Design the worm of a 30:1 right-angle gearbox. It drives a bronze wheel of 30 teeth at 30 mm centres: axial module 1.5, 20 degree flanks, one right-hand start, and 0.12 mm of backlash, none of it taken from the wheel. The wheel's throat has a 7.1 mm radius about the worm's axis, and the worm must screw in past it from the motor end. Along the axis from the wheel's centre, a 12 x 32 x 10 bearing lies at -31 to -21 mm with a 1.2 mm support ring inboard of it, and takes 890 N of thrust both ways. A 20 x 37 x 9 bearing lies at 26.5 to 35.5 mm, and a 20 mm seal lip runs near 43 mm. The motor's 8.98 mm shaft comes in as far as 30 mm, with a 3 mm key from 32.5 to 46.5 mm. It turns at 3,000 rpm in oil with 1.0 N m at peak. The shop has no thread grinder; 20,000 a year.

The flanks slide on bronze all the time, so they must be hard and smooth: 16MnCr5, turned and case-hardened. With no thread grinder, the flanks are lapped and the journals are ground true to the hardened thread.

The thread is 18.7 mm over the tips and 13.6 mm at the root, which leaves 0.3 mm to the wheel's throat. Bending from thrust and side force is about 8.4 N m at peak, or 34 MPa at the root. The neck between the thread and the thrust bearing is 13.4 mm, so it passes the throat with 0.4 mm to spare as the worm is screwed in.

The motor end is a 20 mm sleeve with a 9 mm socket, so bearing, seal and shaft joint share the same length. A 12.2 mm relief at the socket's floor gives the grinding wheel and the keyway tool room to run out. Circlip grooves next to both bearing seats hold the inner rings.

A grinding wheel can't cut a sharp corner where the 12 mm journal meets the 13.4 mm shoulder. The fillet it leaves would hold the support ring off the shoulder, as the ring has only 0.05 mm of room round the journal. So a groove is turned against that shoulder, 1 mm wide and 11.6 mm in diameter, and the wheel runs out in it. The 1.2 mm ring covers the groove, so the bearing keeps its whole seat.

The model, in build123d:

```python
"""Worm shaft. There is no thread grinder: the hardened flanks are lapped, and the journals are ground true to them"""

import math
from build123d import *

CENTRES = 30
LEAD_IN = 0.5
OUT_BEARING = (25, 47, 8)  # 16005
END_BEARING, END_BEARING_X = (12, 32, 10), -31  # 6201
IN_BEARING, IN_BEARING_X = (20, 37, 9), 26.5  # 61904
SHIM = 0.3  # picked from 0.1 to 0.5 at assembly, so that no ring has end play
SHAFT_FIT = 0.01
HUB_D, JOURNAL_D, SLEEVE_D = (bearing[0] + SHAFT_FIT for bearing in (OUT_BEARING, END_BEARING, IN_BEARING))
JOURNAL_CLIP = (11.5, 1.0, 1.1)  # DIN 471 12
SOCKET_CLIP = (19, 1.2, 1.3)  # DIN 471 20
END_CLIP_X = END_BEARING_X - SHIM
JOURNAL_GROOVE_X = END_CLIP_X - JOURNAL_CLIP[1]
END_SEAT_X = END_BEARING_X + END_BEARING[2]
SUPPORT_RING = (12.1, 18, 1.2)  # DIN 988, between the 6201 and the worm's shoulder
SHOULDER_X = END_SEAT_X + SUPPORT_RING[2]
UNDERCUT_D, UNDERCUT_W = 11.6, 1  # against the shoulder: the grinding wheel runs out in it, and the support ring covers it
SOCKET_CLIP_X = IN_BEARING_X + IN_BEARING[2]
MODULE, TEETH, PRESSURE_ANGLE = 1.5, 30, 20  # in the worm's axial section; one start, right hand
BACKLASH = 0.12  # 0.3 degrees at the output; all of it comes off the steel worm
LEAD, WHEEL_PITCH_R = math.pi * MODULE, TEETH * MODULE / 2
WORM_TIP_D = 18.7
THROAT_D = 45.8
TIP_CLEARANCE = 0.3
THROAT_R = CENTRES - THROAT_D / 2  # about the worm's axis
WORM_ROOT_D = 2 * (THROAT_R - TIP_CLEARANCE)
ROOT_ROUND = 0.8
WORM_START, THREAD_END, NECK_END, COLLAR_X, WORM_END = -33.5, 11.5, 20.5, 24, 49
THREAD_START = -THREAD_END - LEAD
NECK_D, COLLAR_D, CENTRE_HOLE, SOCKET_DRILL = 13.4, 23, 1.5, 8.3  # the neck passes the wheel's throat when the worm is screwed in
SOCKET_D, SOCKET_FLOOR, SOCKET_RELIEF = 9, 27.5, (12.2, 3)  # 9 H7 with a DIN 6885 keyway, 10.4 across
SOCKET_KEY_W, SOCKET_KEY_TO = 3, 5.9


def tan(degrees):
    return math.tan(math.radians(degrees))


def outline(points, plane=Plane.XZ):
    """A polygon on a plane; a third number rounds that corner. On XZ the points are (radius, z) of a turned piece."""
    with BuildSketch(plane) as sketch:
        with BuildLine():
            Polyline([p[:2] for p in points], close=True)
        make_face()
        for x, y, radius in (p for p in points if len(p) > 2 and p[2]):
            fillet(sketch.vertices().sort_by_distance((x, y, 0))[0], radius)
    return sketch.sketch


def groove(d, z, width):
    """A groove of that floor diameter in a shaft, from z up."""
    with BuildPart() as ring:
        revolve(outline([(d / 2, z), (d / 2 + 1.5, z), (d / 2 + 1.5, z + width), (d / 2, z + width)]), Axis.Z)
    return ring.part


def keyway(width, to, z):
    return outline([(0, -width / 2), (to, -width / 2), (to, width / 2), (0, width / 2)], Plane.XY.offset(z))


WORM_JOURNAL = [(JOURNAL_D / 2 - LEAD_IN, WORM_START), (JOURNAL_D / 2, WORM_START + LEAD_IN), (JOURNAL_D / 2, SHOULDER_X - UNDERCUT_W),
                (UNDERCUT_D / 2, SHOULDER_X - UNDERCUT_W), (UNDERCUT_D / 2, SHOULDER_X), (NECK_D / 2, SHOULDER_X)]
WORM_NOSE = [(NECK_D / 2, -THREAD_END - 2), (WORM_TIP_D / 2, 2 - THREAD_END)]
WORM_NECK = [(WORM_TIP_D / 2, THREAD_END - 2), (NECK_D / 2, THREAD_END + 2), (NECK_D / 2, NECK_END), (COLLAR_D / 2, COLLAR_X)]
WORM_SOCKET = [(COLLAR_D / 2, IN_BEARING_X), (SLEEVE_D / 2, IN_BEARING_X), (SLEEVE_D / 2, WORM_END - 1), (SLEEVE_D / 2 - LEAD_IN, WORM_END)]


def thread_half(r):
    """Half the thickness of a thread without backlash, at that radius; the round of the wheel's root just meets its tip."""
    return ROOT_ROUND * math.cos(math.radians(PRESSURE_ANGLE)) + (WORM_TIP_D / 2 - r) * tan(PRESSURE_ANGLE)


def gap_half(r):
    """Half the width of the worm's gap at that radius."""
    return LEAD / 2 - thread_half(r) + BACKLASH / 2


def worm_gap():
    """One turn of the thread's gap; it crosses the -Y side, where the wheel lies, at z = LEAD, and its copy one lead lower does so at the wheel's centre, z = 0."""
    root, out, z = WORM_ROOT_D / 2, WORM_TIP_D / 2 + 0.5, LEAD / 4
    with BuildPart() as gap:
        sweep(outline([(root, z - gap_half(root)), (out, z - gap_half(out)), (out, z + gap_half(out)), (root, z + gap_half(root))]),
              path=Edge.make_helix(LEAD, LEAD, CENTRES - WHEEL_PITCH_R, center=(0, 0, z)), is_frenet=True)
    return gap.part


relief_d, relief_l = SOCKET_RELIEF
socket = [(SOCKET_D / 2 + LEAD_IN, WORM_END), (SOCKET_D / 2, WORM_END - LEAD_IN), (SOCKET_D / 2, SOCKET_FLOOR + relief_l), (relief_d / 2, SOCKET_FLOOR + relief_l),
          (relief_d / 2, SOCKET_FLOOR), (SOCKET_DRILL / 2, SOCKET_FLOOR), (SOCKET_DRILL / 2, SOCKET_FLOOR - 1), (0, SOCKET_FLOOR - 1 - SOCKET_DRILL / 2 * tan(20))]
with BuildPart() as worm:
    revolve(outline([(0, THREAD_START), (NECK_D / 2, THREAD_START), *WORM_NOSE, *WORM_NECK, *WORM_SOCKET, *socket]), Axis.Z)
    gap = worm_gap()
    for turn in range(math.floor(THREAD_START / LEAD), math.ceil(THREAD_END / LEAD)):
        add(Pos(0, 0, turn * LEAD) * gap, mode=Mode.SUBTRACT)
    revolve(outline([(0, WORM_START + CENTRE_HOLE), (CENTRE_HOLE, WORM_START), *WORM_JOURNAL, (NECK_D / 2, THREAD_START), (0, THREAD_START)]), Axis.Z)
    add(groove(JOURNAL_CLIP[0], JOURNAL_GROOVE_X, JOURNAL_CLIP[2]), mode=Mode.SUBTRACT)
    add(groove(SOCKET_CLIP[0], SOCKET_CLIP_X, SOCKET_CLIP[2]), mode=Mode.SUBTRACT)
    extrude(keyway(SOCKET_KEY_W, SOCKET_KEY_TO, WORM_END), amount=SOCKET_FLOOR + 1 - WORM_END, mode=Mode.SUBTRACT)

result = worm.part
```
